On the upright output shaft of a gearbox sits a toothed pulley, 59.7 mm across its teeth and 38 mm wide, with a flange at its lower end only, so that its 30 mm belt can be dropped on from above. We need the piece that closes the upper end: it must hold the pulley down on the shaft's shoulder and keep the belt from climbing off, and it is fitted after the belt. The pulley's bore is 30 mm, the shaft ends 6 mm below the pulley's upper face with an M10 thread in its centre, the belt's back runs at 64.2 mm diameter and its edge 4 mm below that face; it all turns inside a closed guard, and 40 are needed a year.

One disc can do both jobs if it presses on the pulley and not on the shaft. I turn it from S355 bar, with an 11 mm hole for an M10 screw into the shaft's end.

A spigot of 29.9 mm centres it in the pulley's bore. It is 4 mm long, and the shaft's end lies 6 mm down, so 2 mm stay free and the screw's whole pull goes into the pulley.

The disc is 68 mm across and stands 1.9 mm beyond the belt's back, so the full edge of the belt meets it. The outer 5 mm of its underside slope away by 1 mm, which leads a wandering belt back instead of catching its edge. At 5 mm thick it carries the screw's flange without a washer. The piece is drilled and turned on the bar, parted off and faced.

The part in CadQuery (millimetres):

```python
"""Pulley cap. Draws the small pulley down on its shoulder, and is its upper flange: the belt goes on before it."""

import cadquery as cq

CLEAR = {5: 5.5, 6: 6.6, 8: 9, 10: 11, 12: 13.5, 16: 17.5}  # ISO 273, medium
LEAD = 0.8  # lead-in of bores and shaft ends
SHAFT_D = 30
PULLEY_CAP_D, PULLEY_CAP_T, PULLEY_CAP_L = 68, 5, 4
PULLEY_CAP_PROFILE = [(SHAFT_D / 2 - LEAD, -PULLEY_CAP_L), (SHAFT_D / 2 - 0.05, LEAD - PULLEY_CAP_L), (SHAFT_D / 2 - 0.05, 0), (PULLEY_CAP_D / 2 - 5, 0), (PULLEY_CAP_D / 2, 1), (PULLEY_CAP_D / 2, PULLEY_CAP_T)]
profile = [(CLEAR[10] / 2, -PULLEY_CAP_L), *PULLEY_CAP_PROFILE, (CLEAR[10] / 2, PULLEY_CAP_T)]

result = cq.Workplane("XZ").polyline(profile).close().revolve(360, (0, 0, 0), (0, 1, 0))
```
